300 a year of this ring are needed. It clamps the outer rings of a ball screw's thrust bearings, and centres the plate that carries the motor. Distances run from the bearings' outer face towards the motor.

- Bearings: 28 outside, in a 28 bore; the outer rings' face begins at 24 diameter; inside it lie shields, 0.2 deeper, and the turning inner ring. The pair may be 0.5 too narrow and must still be clamped.
- The bearing block's face lies at 3.7 and the base's at 4. The block has four M4 threads on a 37 circle.
- The motor plate has a 50 bore, from 4 to 14.
- A turning spacer, 17 in diameter, passes through the middle; a turning lock nut, 22 in diameter, begins at 10.
- Screw thrust: 2,080 N either way.

All the working faces are round and share one axis, so the ring is turned, with nose, pilot and bores in one chucking. That keeps the 27.98 mm nose and the 49.98 mm pilot concentric.

The nose is 5 mm long, so the flange stays 1 mm clear of the base and 1.3 mm clear of the block. With a pair 0.5 mm narrow it still presses on the bearings and on nothing else. A recess, 23 mm wide and 2 mm deep, gives the shields and the inner ring room, and the 18 mm bore clears the spacer by 0.5 mm all round.

Because of that gap, the screws' whole preload bends the flange. At 1.5 kN a screw, well above the thrust, 6,000 N acts on a 4.5 mm lever around a 28 mm root: 6 x 6,000 x 4.5/(88 x 4²) = 115 MPa in the 4 mm flange. C45 steel takes that. The flange ends at 9 mm, 1 mm short of the lock nut.

CAD program (CadQuery, mm):

```python
"""Bearing retainer.

z = 0 is the flange's face on the bearings' side, 5 from their outer face, and z points towards the bearings.
"""

import math
import cadquery as cq

LEAD_IN = 0.5  # chamfer round the nose's end and the flange's motor side
PILOT_PLAY = 0.02  # comes off each spigot
CLEAR = {3: 3.4, 4: 4.5, 5: 5.5}


def four(x, y):
    return [(-x, -y), (x, -y), (x, y), (-x, y)]


def diagonal(circle):
    """Four places at 45 degrees on a bolt circle."""
    return four(circle / 2 * math.sqrt(0.5), circle / 2 * math.sqrt(0.5))


PILOT_D = 50  # 60 mm servo flange; the plate's bore and the retainer have it too
THRUST_BEARING = (12, 28, 8)
SHOULDER_X, SHOULDER_BORE = 20, 23  # where the bearing pair stops; this X and the next run from the base's face, away from the motor
PAIR_X = SHOULDER_X - 2 * THRUST_BEARING[2]  # where the retainer and the spacer bear on it
RETAINER_GAP = 1  # the flange stays clear of base and block, even on a pair that is 0.5 narrow
NOSE_L = PAIR_X + RETAINER_GAP
RETAINER_T, RETAINER_BORE, RETAINER_RECESS = 4, 18, 2
RETAINER_SCREWS = diagonal(37)

flange = cq.Workplane("XY").circle((PILOT_D - PILOT_PLAY) / 2).extrude(-RETAINER_T)  # centres the motor plate
nose = cq.Workplane("XY").circle((THRUST_BEARING[1] - PILOT_PLAY) / 2).extrude(NOSE_L)  # presses on the outer rings
screw_holes = cq.Workplane("XY").pushPoints(RETAINER_SCREWS).circle(CLEAR[4] / 2).extrude(-RETAINER_T)

retainer = (
    flange.union(nose)
    .faces("<Z or >Z")
    .edges()
    .chamfer(LEAD_IN)
    .faces(">Z")
    .workplane(origin=(0, 0, NOSE_L))
    .cboreHole(RETAINER_BORE, SHOULDER_BORE, RETAINER_RECESS)
    .cut(screw_holes)
)

result = retainer
```
